Three of the six joints of a robot arm share this housing, 3,000 a year. It holds one drive and carries the next link at its side. Datum: the crossing of joint axis (z, toward the cap) and side axis (x).

The reducer has a 90 mm body; its 107 × 9 mm flange seats at z −49, with twelve M4 screws on a 98 mm circle. They thread into the motor carrier, whose 106 mm flange seats at z −41. A 110 × 5 mm shaft seal sits at the output end, where the neighbouring link turns at z −70.

At x 77 a 100 mm h6 spigot, up to 12 mm long, enters, held by twelve radial M4 screws 6 mm in and a 4 mm dowel 4.5 mm in. A cap with four snap hooks, at ±45° and ±135°, closes the top along a slanted seam: z 13 opposite the port, 65 above it.

Peak torque 204 N m; 4.5 W of heat enters the wall; IP54.

The two axes make a T, and a hollow T with thin walls is a casting. 3,000 a year pays for a gravity die. The room swells behind the cap's mouth and branches into the port, so a sand core forms it. A356 keeps it light and carries the drive's heat outside.

An 8 mm web fills the space between reducer and carrier, and the screws clamp all three. At 204 N m each screw's clamping has to hold 204 / (12 × 0.049) = 347 N by friction. A 90 mm H7 bore through the web centres the reducer, whose body reaches through it and can centre the carrier in turn, so gear and motor share an axis.

Behind the web the wall is 3.6 mm. The port flows into the barrel without a corner. Its end has the fine-bored socket, a slot for the dowel and a groove 9 mm wide, where a rubber band hides the screws. The cap's hooks catch in grooves 0.75 mm deep, cut inside the wall at the foot of milled lands, so nothing shows outside. At ±135° land and groove together leave 1.4 mm of wall. The front face stops at z −69.5, 0.5 mm short of the turning link.

CAD program (build123d, mm):

```python
"""Large housing."""

import functools
import math
from build123d import *

SHOULDER_HEIGHT = 147  # table to J2
UPPER_ARM = 427  # J2 to J3
FOREARM = 357  # J3 to J4
WRIST_OFFSET = 141  # J5 beside J1
WRIST_STEP = 116  # J4 to J6, along J5
TOOL_STEP = 105  # J5 to the tool face
SWING, LEAN, FOLD = 34, 4, 134.5
RUNNING_GAP = 0.5  # between a housing and the link that it turns
LEAD_IN = 0.5
BAND_THICK = 1.5
LIP = 1.5  # between a band's groove and the socket's face
KEY_PIN = 4
KEYWAY = (4, KEY_PIN + 0.045, 7.5)  # its round-ended slot in the socket's wall: deep, wide, long
ZERO_MARK = 0.5  # depth of the notches in housing and socket that line up at a joint's zero
HOOK_WIDE = 10
CATCH_DEEP, CATCH_HIGH, CATCH_ROUND, LAND_ROUND = 0.75, 4, 8, 6  # the barb's groove, and the ends of groove and land
GEAR_SCREWS = 12
SEAL_WIDE, BEARING_WIDE, TUBE_BEARING_WIDE = 5, 7, 4
DISC_THICK = 3
DISC_FLOAT = 1
ENCODER_HIGH = 7
RING_GAP = 0.5
RING_WEB = 3
RING_THICK = 1.5
RING_LIP = 0.8  # the output's ring seats on the cable tube's end by a lip in its hub
CLEARANCE = {2.5: 2.9, 3: 3.4, 4: 4.5, 5: 5.5, 6: 6.6, 8: 9}
SUNK_HEAD, SUNK_BELOW = {3: 5.6, 4: 7.5}, 0.2  # DIN 965 heads, and how far they lie under a band


class Large:
    """J1, J2 and J3. The origin is where the joint's axis (z, toward the cap) meets the side port's axis (x)."""
    name = "Large"
    radius, front, port, top, band, wall = 59, 69.5, 77, 86, 9, 3.6
    rows = ((-front, radius, 2), (-40, 60.2, 2.06), (-10, 60.8, 2.15), (20, 60.4, 2.24), (50, 58.8, 2.3), (78, 55.6, 2.34))  # z, half width, fullness
    blend = (63, 67)  # the port runs out into the barrel this far above and below its axis
    seam = (13, 43, 65)  # height of the cap's seam at the back, in the middle and over the port
    cap_edge = 12  # between the cap's flank and its domed face
    hooks = ((45, 58.5, 48.5), (135, 60.5, 10))  # angle to each side, radius of the land in the housing, height of the catch
    lid, lid_fullness = 38.5, 3  # in the elbow's cover
    spigot, socket, rim_screws, root_screws, rim_screw = 100, 12, 12, 12, (4, 16)  # how links are joined under a band
    # strain wave unit, size 25, high-torque series
    gear_flange, gear_flange_t, gear_pcd, gear_body, gear_up, gear_down, gear_length = 107, 9, 98, 90, 21, 27.5, 55.5
    gear_bore, gear_shaft, output_d, output_pcd, input_d, input_pcd = 29, 35, 76, 66, 46, 40
    gear_screw, output_screw, hub_screw, web, seal = (4, 25), (5, 16), (3, 20), 8, 110
    # frameless motor 85 x 18
    stator, stack, winding, stator_rim, air_d, rotor_bore, rotor_step = 85, 18, 5.5, 2.2, 63, 51, -1
    carrier_flange, carrier_sleeve, carrier, window, window_r = 106, 95, 91, (16, 7), 37
    bearing, tube_bearing, tube_bore, wave = (30, 42), (25, 32), 22, (41.6, 35, 0.5, 2)
    brake, brake_high, brake_pcd, brake_screw, pilot = 66, 20, 59, (3, 30), 48
    post_pcd, post, board_d, board_hole, notch = 76, 30, 102, 28, (16, 8)
    press = 0.05  # the cable tube is this much over its bore
    # The gear's limits for mean and repeated torque; the motor gives 1.9 N m x 100 x 0.75. The gear's rated torque of 87 N m is for
    # 10,000 hours at 2000 rpm; with the arm level and 5 kg (125 N m) it lasts as long at a mean 670 rpm.
    rated, peak, speed = 140, 204, 180


class Wrist:
    """J4, J5 and J6, laid out in the same way."""
    name = "Wrist"
    radius, front, port, top, band, wall = 42.5, 62, 53.5, 83, 7.5, 3
    rows = ((-front, radius, 2), (-35, 42.8, 2), (-8, 42.85, 2), (20, 42.6, 2), (50, 42.2, 2), (top, 41.6, 2))
    blend = (49, 53)
    seam = (8, 38, 53)
    cap_edge, lid, lid_fullness = 7.5, 25, 2
    hooks = ((45, 40.2, 37.5), (135, 40.6, 7))
    spigot, socket, rim_screws, root_screws, rim_screw = 70, 10, 8, 16, (3, 12)  # the forearm's root bears the elbow's peak
    # strain wave unit, size 17, short series
    gear_flange, gear_flange_t, gear_pcd, gear_body, gear_up, gear_down, gear_length = 77, 7, 71, 64, 20, 20, 48
    gear_bore, gear_shaft, output_d, output_pcd, input_d, input_pcd = 19, 24, 54, 40, 32, 27
    gear_screw, output_screw, hub_screw, web, seal = (3, 20), (3, 12), (2.5, 16), 7, 80
    # frameless motor 60 x 10
    stator, stack, winding, stator_rim, air_d, rotor_bore, rotor_step = 60, 10, 4.5, 1.8, 43, 33, 1.5
    carrier_flange, carrier_sleeve, carrier, window, window_r = 77, 68, 65, (12, 5), 26
    bearing, tube_bearing, tube_bore, wave = (20, 32), (15, 21), 12, (31.6, 26.4, 0.4, 1.6)
    brake, brake_high, brake_pcd, brake_screw, pilot = 48, 15, 42.5, (2.5, 25), 36
    post_pcd, post, board_d, board_hole, notch = 57, 35, 75, 18, (14, 6)
    press = 0.04
    rated, peak, speed = 27, 37, 223  # the gear's limits; the motor gives 0.5 N m x 100 x 0.7


for J in (Large, Wrist):  # heights along the joint's axis, from the output to the cap
    J.output_z = -J.front - RUNNING_GAP
    J.seat_z = J.output_z + J.gear_up
    J.web_z = J.seat_z + J.web
    J.gear_end_z = J.seat_z + J.gear_down
    J.input_z = J.output_z - 1 + J.gear_length
    J.rotor_z = J.input_z + J.rotor_step
    J.stack_z = J.rotor_z + 2
    J.hub_z = J.input_z + J.hub_screw[1] - 4.5
    J.tube_bearing_z = J.hub_z - 3 - TUBE_BEARING_WIDE
    J.floor_z = J.stack_z + J.stack + J.winding + 1
    J.back_z = J.floor_z + BEARING_WIDE
    J.encoder_z = J.back_z + J.brake_high
    J.disc_z = J.encoder_z - 2.5 - DISC_THICK
    J.flats_z = J.disc_z - 3 - DISC_FLOAT
    J.motor_ring_z = J.encoder_z + RING_GAP
    J.output_ring_z = J.motor_ring_z + RING_WEB + RING_GAP
    J.track_z = J.output_ring_z + RING_THICK
    J.shaft_end_z, J.tube_end_z = J.output_ring_z - 1, J.encoder_z + ENCODER_HIGH + 2 - RING_LIP
    J.board_z = J.back_z + J.post
    J.output_head_z = J.output_z - J.socket + J.output_screw[0] + 0.5
    J.brake_seat, J.brake_flats = J.bearing[0] - 0.2, J.bearing[0] - 1.8
    J.tube, J.tube_tail = J.tube_bearing[0] + 1, J.tube_bearing[0] - 0.2
    J.seal_z, J.mouth, J.back_seat = -J.front + SEAL_WIDE + LEAD_IN, J.gear_flange + 1, J.carrier_flange + 1
    J.band_seat, J.lip, J.collar = J.radius - BAND_THICK, J.radius - 1, LIP + J.band
    J.rims = (J.root_screws, *[J.rim_screws] * 4)  # screws in each of the five sockets
    J.arm_bore = J.spigot - 4 * J.rim_screw[0] - 2  # the rim screws end short of it
    J.throat = J.spigot - 7  # cast opening behind a socket
    J.catches = [(side * angle, land, z) for angle, land, z in J.hooks for side in (1, -1)]
SHOULDER_STEP = Large.port - Large.output_z  # J1 to the upper arm's middle
ELBOW_STEP = SHOULDER_STEP + WRIST_STEP - WRIST_OFFSET  # the upper arm's middle back to the forearm's
BASE_HIGH = SHOULDER_HEIGHT + Large.output_z
Large.arm_wall, Wrist.arm_wall, ELBOW_WALL = 4.6, 3.9, 3.6  # upper arm, forearm and elbow bend
ELBOW_FACE = -ELBOW_STEP - Large.output_z
ELBOW_PORT = 75
FLANGE_HIGH = TOOL_STEP + Wrist.output_z
ALONG_X = Rot(0, 90, 0)
FLIP = Rot(180, 0, 0)
J1 = Pos(0, 0, SHOULDER_HEIGHT) * Rot(0, 0, -90 - SWING)
J2 = J1 * Pos(SHOULDER_STEP, 0, 0) * ALONG_X * Rot(0, 0, 180 + LEAN)
J3 = J2 * Pos(UPPER_ARM, 0, 0) * Rot(0, 0, 180)
ELBOW = J3 * Pos(0, 0, -ELBOW_STEP) * Rot(0, 0, 180 + FOLD) * FLIP
J4 = ELBOW * Pos(FOREARM, 0, 0) * Rot(0, 0, 180)
J5 = J4 * Pos(0, 0, -WRIST_STEP) * Rot(0, 0, LEAN + FOLD - 270) * Rot(0, -90, 0)
J6 = J5 * Pos(0, 0, -WRIST_STEP) * Rot(0, 0, -90) * Rot(0, -90, 0)
TOOL = Pos((J6 * Pos(0, 0, -TOOL_STEP)).position)
Large.places, Wrist.places = (J1, J2, J3), (J4, J5, J6)
Large.sockets = (Pos(0, 0, BASE_HIGH), *(at * Pos(Large.port, 0, 0) * ALONG_X for at in Large.places), ELBOW * Pos(0, 0, ELBOW_FACE) * FLIP)
Wrist.sockets = (ELBOW * Pos(ELBOW_PORT, 0, 0) * ALONG_X, *(at * Pos(Wrist.port, 0, 0) * ALONG_X for at in Wrist.places), TOOL * Pos(0, 0, FLANGE_HIGH))
UP = (Align.CENTER, Align.CENTER, Align.MIN)
DOWN = (Align.CENTER, Align.CENTER, Align.MAX)


def ring_of(pcd, angles, z=0):
    """Places on a bolt circle: so many evenly spaced, or at these angles."""
    angles = [360 * k / angles for k in range(angles)] if isinstance(angles, int) else angles
    return [Rot(0, 0, a) * Pos(pcd / 2, 0, z) for a in angles]


def rim_of(J, radius, count=None):
    """Places of the radial screws round a socket, z outward."""
    count = count or J.rim_screws
    return [Rot(0, 0, 360 * (k + 0.5) / count) * Pos(radius, 0, -LIP - J.band / 2) * ALONG_X for k in range(count)]


def broken(corners):
    """Corners (radius, z) of a turned outline; a third number chamfers that corner."""
    points = []
    for k, corner in enumerate(corners):
        here = Vector(corner[:2])
        beside = [Vector(c[:2]) for c in (corners[k - 1], corners[(k + 1) % len(corners)])]
        points += [here + (p - here).normalized() * corner[2] for p in beside] if len(corner) > 2 else [here]
    return [(p.X, p.Y) for p in points]


def half_section(*corners):
    """A sketch to revolve about Z."""
    with BuildSketch(Plane.XZ) as sketch:
        with BuildLine():
            Polyline(broken(corners), close=True)
        make_face()
    return sketch.sketch


def squircle(z, half, fullness):
    """A level section between a circle (fullness 2) and a square."""
    turns = [math.radians(a) for a in range(0, 360, 15)]
    reach = [half / (abs(math.cos(t)) ** fullness + abs(math.sin(t)) ** fullness) ** (1 / fullness) for t in turns]
    points = [Vector(-r * math.cos(t), -r * math.sin(t), z) for r, t in zip(reach, turns)]
    return Face(Wire([Edge.make_spline(points, periodic=True, parameters=list(range(len(points) + 1)))]))


@functools.cache
def barrel(rows, wall=0):
    """A joint's barrel from its output end to the rim of its cap, or the room inside that wall."""
    with BuildPart() as body:
        loft([squircle(z, half - wall, fullness) for z, half, fullness in rows])
    return body.part


@functools.cache
def neck(rows, wall, radius, x, blend):
    """A side port that flows from a circle at x into the barrel."""
    def meets(start, way):
        return min(barrel(rows, wall).find_intersection_points(Axis(start, way)), key=lambda hit: (hit[0] - start).length)

    ribs = []
    for angle in range(-90, 270, 10):
        across, high = math.cos(math.radians(angle)), math.sin(math.radians(angle))
        start = Vector(x, radius * across, radius * high)
        corner = meets(start, (-1, 0, 0))[0]
        outward = Vector(1, 0, 0).rotate(Axis.Z, (math.degrees(math.asin(radius / (rows[0][1] - wall + 0.1))) * 0.7 + 27) * across)
        end, normal = meets(outward * 100 + Vector(0, 0, high * (sum(blend) + high * (blend[0] - blend[1])) / 2), -outward)
        tangent = (corner - end) - normal * (corner - end).dot(normal)
        end -= normal * 0.15
        poles = (start, start + (corner - start) * 0.7, end + tangent * 0.7, end)
        rib = [sum((p * (math.comb(3, k) * t ** k * (1 - t) ** (3 - k)) for k, p in enumerate(poles)), Vector()) for t in (0, 0.2, 0.4, 0.6, 0.8, 1)]
        ribs.append([*rib, Vector(0, start.Y, start.Z) * 0.7])
    rings = [Wire([Edge.make_spline(list(points), periodic=True, parameters=list(range(len(ribs) + 1)))]) for points in zip(*ribs)]
    return Solid(Shell([Face(rings[0]), *Shell.make_loft(rings[:-1]).faces(), *Shell.make_loft(rings[-2:], True).faces(), Face(rings[-1])]))


def seam_arc(J, lift=0):
    """The cap's seam seen from the side: centre (x, z) and radius."""
    arc = Edge.make_three_point_arc(*[(x, z + lift) for x, z in zip((-J.radius, 0, J.radius), J.seam)])
    return arc.arc_center.X, arc.arc_center.Y, arc.radius


def over_seam(J, lift=0, beyond=8):
    """All that lies on the cap's side of the seam."""
    x, z, radius = seam_arc(J, lift)
    reach = J.radius + beyond
    points = [(u, z + math.sqrt(radius ** 2 - (u - x) ** 2)) for u in (-reach, 0, reach)]
    with BuildPart() as room:
        with BuildSketch(Plane.XZ):
            with BuildLine():
                ThreePointArc(points)
                Polyline(points[2], (reach, 2 * J.top), (-reach, 2 * J.top), points[0])
            make_face()
        extrude(amount=2 * reach, both=True)
    return room.part


@functools.cache
def housing_skin(J):
    with BuildPart() as skin:
        add(barrel(J.rows))
        add(neck(J.rows, 0, J.radius, J.port - J.collar, J.blend))
    return skin.part


def socket_section(J):
    """The end of a link that takes a spigot: the band's groove and the lip outside, face on z = 0."""
    return half_section((0, -J.collar), (J.band_seat, -J.collar), (J.band_seat, -LIP), (J.lip, -LIP), (J.lip, 0), (0, 0))


def zero_mark(J):
    """A V notch across an end face on z = 0."""
    with BuildPart() as notch:
        with BuildSketch(Plane.YZ.offset(J.spigot / 2)):
            Polygon((0, -ZERO_MARK), (2 * ZERO_MARK, ZERO_MARK), (-2 * ZERO_MARK, ZERO_MARK), align=None)
        extrude(amount=J.radius + 1 - J.spigot / 2)
    return notch.part


@functools.cache
def socket_cuts(J, count=None):
    """Its bore with the dowel's slot, its zero mark, and the countersunk holes that the band hides."""
    d = J.rim_screw[0]
    with BuildPart() as hole:
        revolve(half_section((0, 1), (SUNK_HEAD[d] / 2 + SUNK_BELOW + 1, 1), (CLEARANCE[d] / 2, (CLEARANCE[d] - SUNK_HEAD[d]) / 2 - SUNK_BELOW), (CLEARANCE[d] / 2, -10), (0, -10)), Axis.Z)
    with BuildPart() as cuts:
        revolve(half_section((0, -J.socket), (J.spigot / 2, -J.socket), (J.spigot / 2, -LEAD_IN), (J.spigot / 2 + LEAD_IN, 0), (0, 0)), Axis.Z)
        with Locations(rim_of(J, J.band_seat, count)):
            add(hole.part)
        with BuildSketch():
            with Locations((J.spigot / 2, 0)):
                SlotOverall(2 * KEYWAY[0], KEYWAY[1])
        extrude(amount=-KEYWAY[2])
        add(zero_mark(J))
    return cuts.part


@functools.cache
def housing_room(J):
    """The cored room behind the web, with the side port's throat."""
    with BuildPart() as room:
        add(barrel(J.rows, J.wall))
        add(neck(J.rows, J.wall, J.radius - J.wall - 0.5, J.port - J.socket - 2.5, (J.blend[0] - 4, J.blend[1] - 5)))
        with Locations(Pos(J.port, 0, 0) * ALONG_X):
            Cylinder(J.throat / 2, J.socket + 4, align=DOWN)
        split(bisect_by=Plane.XY.offset(J.web_z + 1))
    return room.part


def hook_arc(land):
    """The angle that a hook's land spans."""
    return math.degrees((HOOK_WIDE + 1) / land)


@functools.cache
def hook_seats(J):
    """Four lands in the wall centre the cap by its hooks; the barbs catch in a groove at the foot of each."""
    with BuildPart() as seats:
        for angle, land, z in J.catches:
            for reach, end, high in ((land, LAND_ROUND, J.top - z), (land + CATCH_DEEP, CATCH_ROUND, CATCH_HIGH)):
                with BuildSketch(Plane.XY.offset(z - CATCH_HIGH)):
                    with BuildLine(mode=Mode.PRIVATE):
                        path = CenterArc((0, 0), reach - end, angle - hook_arc(land) / 2, hook_arc(land))
                    SlotArc(path, 2 * end)
                extrude(amount=high, dir=(0, 0, 1))
    return seats.part


Large.outputs = [Large.sockets[k] * Pos(0, 0, -Large.output_z) for k in (0, 1, 4)]
Wrist.outputs = [Wrist.sockets[k] * Pos(0, 0, -Wrist.output_z) for k in (2, 3, 4)]
J = Large

with BuildPart() as part:
    add(housing_skin(J))
    add(over_seam(J), mode=Mode.SUBTRACT)
    revolve(socket_section(J).moved(Pos(J.port, 0, 0) * ALONG_X), Axis.X)
    add(housing_room(J), mode=Mode.SUBTRACT)
    add(hook_seats(J), mode=Mode.SUBTRACT)
    seal_z, mouth, back = J.seal_z, J.mouth / 2, J.back_seat / 2
    revolve(half_section((0, -J.front), (J.seal / 2 + LEAD_IN, -J.front), (J.seal / 2, -J.front + LEAD_IN), (J.seal / 2, seal_z), (mouth, seal_z), (mouth, J.seat_z),
                         (J.gear_body / 2, J.seat_z, LEAD_IN), (J.gear_body / 2, J.web_z), (back, J.web_z), (back, J.web_z + 2), (0, J.web_z + 2)), Axis.Z, mode=Mode.SUBTRACT)
    with Locations(ring_of(J.gear_pcd, GEAR_SCREWS, J.seat_z)):
        Cylinder(CLEARANCE[J.gear_screw[0]] / 2, J.web, align=UP, mode=Mode.SUBTRACT)
    with Locations(Pos(J.port, 0, 0) * ALONG_X):
        add(socket_cuts(J), mode=Mode.SUBTRACT)
    with Locations(Pos(0, 0, -J.front) * Rot(0, 180, 0)):
        add(zero_mark(J), mode=Mode.SUBTRACT)

result = part.part
```
